The leads that link an alternator's four field coils, and those that run on to its rotating rectifier, must be carried round the rotor at 1,500 rpm without chafing or flying outward; one carrier goes into each of 300 sets a year. It sits against the coils' end faces, centred by four steel rods whose inner sides lie 124 mm from the axis and which reach 13.5 mm beyond those faces. The leads, of 6 mm² copper, are tied on with glass tape in two lanes, 15 and 23 mm from the coils, and varnished; the windings are class H, for 180 °C.

A plain ring answers this best, because leads laced into its bore are pressed home by their own pull, and the tape only has to keep them in place. It is sawn from wound glass epoxy tube, whose fibres run round the ring and which doesn't conduct beside the leads. The G10 laminate has to be the 180 °C grade, EP GC 308.

The outside is 248 mm across, so the ring just fits inside the four rods and is centred by them.

Its length of 28 mm covers the 13.5 mm that the rods reach and both lanes of leads, the outer one with 5 mm to spare beyond its middle.

The wall is 6 mm. Speed asks little of it: at 19 m/s the ring's own hoop stress is 1,850 × 19² = 0.67 MPa. Bore and ends stay plain, as the tape needs no grooves.

CAD program (OpenSCAD, mm):

```openscad
// Lacing ring. Sits inside the coil supports, against the coils' ends. The rotor's leads are laced into its bore, where their own pull presses them home.

$fn = 360;

SHOE_UNDER = 124;
LACING_RING = 28;
LACING_T = 6;

module ring(d, bore) {
    difference() {
        circle(d = d);
        circle(d = bore);
    }
}

translate([-LACING_RING, 0, 0])
    rotate([90, 0, 90])
        linear_extrude(height = LACING_RING)
            ring(2 * SHOE_UNDER, bore = 2 * (SHOE_UNDER - LACING_T));
```
